A shaft of 24.96 mm turns 180° clockwise, seen from above, and inductive sensors must report the middle and the end of that swing. This part sits on the shaft and trips them. Angles run anticlockwise from a fixed line. The middle sensor is at 90° with its tip 19.3 mm from the axis; the end sensor is at 145° with its tip at 21.6 mm. A start sensor at 35°, also at 21.6 mm, must not react to this part. All are 8 mm in diameter, sense steel at up to 2 mm, and are centred 4 mm above the part's seat. The end signal should come about 2° before the stop, adjustable from the front, which is at 270°. Another ring rests on top at 6.6 mm, and its finger hangs past this part 16.2 mm from the axis, between 17° and 37° at the start. 1,200 a year.

Steel is chosen for the sensors. They see aluminium at only about 40 % of their range, 0.8 mm, which is less than a sensible running gap. Free-cutting steel mills easily, and nickel plating protects it.

The end lobe reaches 20.5 mm, a gap of 1.1 mm. At the start it spans -37° to -17°, so its leading edge arrives at 145° after 178°. The middle lobe is centred on 180° and faces its sensor after 90°. It passes the end and start sensors too, so it is lower, 18.2 mm: 1.1 mm from its own sensor but 3.4 mm from the others.

The body is 32 mm across, which clears the hanging finger by 0.2 mm. It is 6.6 mm high, enough to cover most of a sensor's face. An M3 set screw locks it and faces the front at the end of the swing, when it is needed. Turning the ring to set the end moves the middle signal as well, which I accept.

The part in build123d (millimetres):

```python
"""Cam ring."""

import math
from collections import namedtuple
from build123d import *

LEAD = 0.3
UPPER_BEARING = (25, 28.8, 29.3, 37)
CAM_D, CAM_H, LOBE_R, LOW_LOBE_R, LOBE_FILLET = 32, 6.6, 20.5, 18.2, 2.1
LOBES = ((-37, -17, LOBE_R), (170, 190, LOW_LOBE_R))
START_H = 4.6
PZ = (0, 0, 1)
COARSE = {2.5: 0.45, 3: 0.5, 4: 0.7, 5: 0.8}
POINT = math.tan(math.radians(20)) / 2  # length of a 140 degree drill point, in diameters
Drilling = namedtuple("Drilling", "at way d depth kind thread thread_l pitch lead", defaults=("drill", 0, 0, 0, 0))


def tapped(at, way, size, length, depth=None, pitch=None, kind="drill"):
    pitch = pitch or COARSE[size]
    return Drilling(at, way, round(size - pitch, 2), depth or round(length + 2 * pitch, 1), kind, size, length, pitch)


def polar(r, angle):
    return r * math.cos(math.radians(angle)), r * math.sin(math.radians(angle))


def drills(holes):
    """The room that these holes take."""
    tools = []
    for h in holes:
        plain = [(h.d + 2 * h.lead, 0), (h.d, h.lead)] if h.lead else [(h.d, 0)]
        mouth = [(h.thread, 0), (h.thread, h.thread_l), (h.d, h.thread_l)] if h.thread else plain
        bottom = [(h.d, h.depth), (0, h.depth + (0 if h.kind in ("flat", "seat") else POINT * h.d))]
        face = Face(Wire.make_polygon([(d / 2, 0, z) for d, z in [(0, 0), *mouth, *bottom]]))
        tools.append(Plane(h.at, z_dir=h.way).location * Solid.revolve(face, 360, Axis.Z))
    return tools


CAM_BORE = UPPER_BEARING[0]
CAM_SCREW, START_SCREW = (tapped((0, s * CAM_D / 2, h / 2), (0, -s, 0), 3, 5, 6) for s, h in ((1, CAM_H), (-1, START_H)))


def lobe_outline(start, end, r):
    with BuildSketch(mode=Mode.PRIVATE) as sector:
        with BuildLine():
            Polyline(polar(r, end), (0, 0), polar(r, start))
            CenterArc((0, 0), r, start, end - start)
        make_face()
    return sector.sketch


def cam_outline(lobes):
    sectors = [lobe_outline(*lobe) for lobe in lobes]
    with BuildSketch(mode=Mode.PRIVATE) as outline:
        add(sectors)
        Circle(CAM_D / 2)
        fillet([v for v in outline.vertices() if abs(math.hypot(v.X, v.Y) - CAM_D / 2) < 0.01 and abs(v.Y) > 0.01], LOBE_FILLET)
    return outline.sketch


with BuildPart() as cam:
    extrude(cam_outline(LOBES), CAM_H, dir=PZ)
    add(drills([Drilling((0, 0, 0), PZ, CAM_BORE, CAM_H, "seat", lead=LEAD), CAM_SCREW]), mode=Mode.SUBTRACT)

result = cam.part
```
